This is the cylinder of the second stage of a vane vacuum pump, clamped between two ground iron plates. Sizes in mm from the shaft's axis: x right, y up, z from the first plate to the second, 24 away.

- Rotor: 63.92 across, 23.92 long, 1,400 rpm. Gap to the cylinder 0.04 at the top; the cylinder's axis is at (0, -8).
- Laminate vanes sweep a bore of 80, from the left round below to the right.
- Gas arrives through the first plate at (-26, 29), 16 across.
- Gas leaves upward under a spring reed on a flat at y 50, z 12: outlet at x 20, 8 across; the reed's M4 screw at x -14.
- An oil baffle is screwed to the same flat, M4, at x -32.
- Clamping screws M8: (±42, 40), (±34, -48). Dowels of 6: (±46, -8).
- The oil case round it leaves 67 to each side at the shaft's height, and 72 below.
- Oil at 70 °C. Build rate: 30 a year.

Vane tips rub this bore at 80 x π x 1,400 / 60,000 = 5.9 m/s. Grey iron suits that under oil, and it grows with heat like the plates on either side.

The block is milled; the bore of 80 mm is then finely bored, since the gap at the top is only 0.04. Both faces are ground to 24 mm, because that length less the rotor's sets the end gaps.

The inlet is a hole of 16 mm, 12 deep, beside the bore. It cuts 2.8 mm into the bore's wall and so opens a window about 11 x 12 mm, without a slanting drilling. It stops half way, which leaves the far sealing face whole.

The outlet is drilled 28 mm down from the flat. At its far edge the bore's wall lies 26 below the flat, so the hole breaks through fully.

At the sides and below, 12 mm of iron surround the bore. At the sides the dowels need it: their holes of 6.02 leave 3 mm on either hand. They slide here, so the stator lifts off.

The part in build123d (millimetres):

```python
"""Second stator."""

from build123d import *

RIGHT = (1, 0, 0)
AFT = (0, 1, 0)
UP = (0, 0, 1)
DOWN = (0, 0, -1)
HANG = (Align.CENTER, Align.CENTER, Align.MAX)
PITCH = {3: 0.5, 4: 0.7, 5: 0.8, 6: 1, 8: 1.25, 10: 1.5, 16: 2}
CLEAR = {3: 3.4, 4: 4.5, 5: 5.5, 6: 6.6, 8: 9, 10: 11}
CELL_D = 80
ECCENTRIC = 8
SECOND_L = 24
CELL_TOP, CELL_SIDE = 50, 52
CELL_OUTLINE = ((40, -60), (CELL_SIDE, -25), (CELL_SIDE, 46), (48, CELL_TOP))
CELL_SCREWS, CELL_DOWELS = ((-42, 40), (42, 40), (-34, -48), (34, -48)), ((-46, -ECCENTRIC), (46, -ECCENTRIC))
CELL_DOWEL = 6
CELL_SLIDING = CELL_DOWEL + 0.02
GALLERY_X = 26
GALLERY_Y = 29
GALLERY_D = 16
SECOND_GALLERIES = (12, 0)
REED_PORT = 20
REED_HOLE = (8, 28)
REED_SCREW = -14
REED_BACK = 12
BAFFLE_SCREW = -32
BALLAST_AT = (45, 4)
BALLAST_D = 6


def at(point, way=UP, across=None):
    """A place whose z points along way, and its x along across."""
    return Plane(point, x_dir=across or (AFT if way[0] else RIGHT), z_dir=way).location


def both_sides(half):
    """A closed outline from its right half."""
    return [*half, *[(-x, y) for x, y in reversed(half)]]


def bore(d, depth):
    """A blind hole from each current place along its -z."""
    Cylinder(d / 2, depth, align=HANG, mode=Mode.SUBTRACT)


def tapped(d, depth, pitch=None):
    """A blind thread, with the core hole running on below it."""
    pitch = pitch or PITCH[d]
    bore(d, depth)
    bore(round(d - pitch, 1), depth + 2 * pitch)


def cell_block(length):
    """The outline that stators and plates share, with the holes for their four screws."""
    with BuildSketch() as outline:
        Polygon(*both_sides(CELL_OUTLINE), align=None)
        with Locations(*CELL_SCREWS):
            Circle(CLEAR[8] / 2, mode=Mode.SUBTRACT)
    extrude(outline.sketch, amount=length)


def reed_seat(length):
    return at((0, CELL_TOP, length - REED_BACK), AFT)


def pump_stator(length, inlet, transfer):
    with BuildPart() as stator:
        cell_block(length)
        with Locations((0, -ECCENTRIC)):
            Hole(CELL_D / 2)
        with Locations(at((-GALLERY_X, GALLERY_Y, 0), DOWN)):
            bore(GALLERY_D, inlet)
        if transfer:
            with Locations((GALLERY_X, GALLERY_Y, length)):
                bore(GALLERY_D, transfer)
            with Locations(BALLAST_AT):
                Hole(BALLAST_D / 2)  # the ballast air passes the first stage by
        with Locations(reed_seat(length) * Pos(REED_PORT, 0)):
            bore(*REED_HOLE)
        with Locations(reed_seat(length) * Pos(REED_SCREW, 0)):
            tapped(4, 10)
        with Locations(reed_seat(length) * Pos(BAFFLE_SCREW, 0)):
            tapped(4, 8.5)
        with Locations(*CELL_DOWELS):
            Hole(CELL_SLIDING / 2)
    return stator.part


result = pump_stator(SECOND_L, *SECOND_GALLERIES)
```
